Soccer robots show their team's colour on their limbs, and the colour changes between games, so this band for the front of a thigh must come off and go on by hand. The thigh is two flat plates whose outer faces are 58 mm apart and whose front edges lean forward about 7.5° on the way down. The band may start 55 mm below the hip axis and must end above the knee servo, 112 mm below that axis; a cable that moves with the leg may rub against it, the robot falls on it, and eight are needed a year.

Something that gets fallen on and rubbed by a cable should be soft, so the band is 1 mm felt in the team's colour, blue for a start. A hard cover would crack or chafe the lead.

It is a U that slips over the thigh from the front. Its outside width is 63 mm, so the inner faces are 61 mm apart, 3 mm more than the plates' outer faces. The legs are 32 mm deep, nearly all of it over the plates, which gives enough area for hook-and-loop tape and shows the colour from the side as well. Hook tape 1.5 mm thick on each plate, which grips the felt itself, takes up those 3 mm. A U of 58 mm inside would just meet the bare plates and leave no room for the tape.

The wider band needs something of the arm. Its outer side stands 31.5 mm from the middle of the thigh, and a forearm that hangs straight down passes at 30.5 mm, so it would press 1 mm into the felt and drag on it at each swing. The arm's designer is therefore asked for a limit in the controller: at least 2° of outward shoulder roll wherever a forearm can pass a thigh. With the robot standing, the band's top edge is about 220 mm below the roll axis. There, 2° moves the arm out by 7.7 mm and leaves a gap of 6.7 mm.

At 48 mm high it fits between the hip's limit and the knee servo with about 4 mm to spare above and 1 mm below, and follows the lean of the plates' edges.

The felt is cut flat and pressed warm over a simple form, 61 mm wide with 2 mm corners. It then keeps its U shape when it is off the robot, and goes back on without being stretched into place.

The model, in FreeCAD:

```python
"""Thigh marker. Its front lies on z = 0, and its legs point to +z, toward the back of the thigh.
y runs up along the plates' front edges, from the band's lower edge and not from the hip axis."""

import math
import FreeCAD as App
import Part
from FreeCAD import Vector

PLATE = 3  # flat plates, 6061
BEND_R = 2
LARGE_FLANGE = 20
HORN_RISE = 6
LEG_Y = LARGE_FLANGE + HORN_RISE  # inner face of thigh and shin plates
FELT = 1
HOOK_TAPE = 1.5  # on the outer face of each plate; it grips the felt
THIGH_MARKER_H = 48
THIGH_MARKER_W = 32


def channel(width, legs, t, r=BEND_R):
    """Section of a bent U: its web lies on z = 0, and the sizes are outside."""
    w = width / 2
    x, z = w - t - r, t + r  # centre of the right bend

    def line(x0, z0, x1, z1):
        return Part.LineSegment(Vector(x0, 0, z0), Vector(x1, 0, z1)).toShape()

    def bend(side, radius):
        d = radius * math.sqrt(0.5)
        return Part.Arc(
            Vector(side * x, 0, z - radius),
            Vector(side * (x + d), 0, z - d),
            Vector(side * (x + radius), 0, z),
        ).toShape()

    edges = [
        line(-x, 0, x, 0),
        bend(1, r + t),
        line(w, z, w, legs),
        line(w, legs, w - t, legs),
        line(w - t, legs, w - t, z),
        bend(1, r),
        line(x, t, -x, t),
        bend(-1, r),
        line(t - w, z, t - w, legs),
        line(t - w, legs, -w, legs),
        line(-w, legs, -w, z),
        bend(-1, r + t),
    ]
    return Part.Face(Part.Wire(edges))


legs = THIGH_MARKER_W
height = THIGH_MARKER_H

marker = channel(2 * (LEG_Y + PLATE + HOOK_TAPE + FELT), legs, FELT).extrude(Vector(0, height, 0))

result = marker
Part.show(result)
```
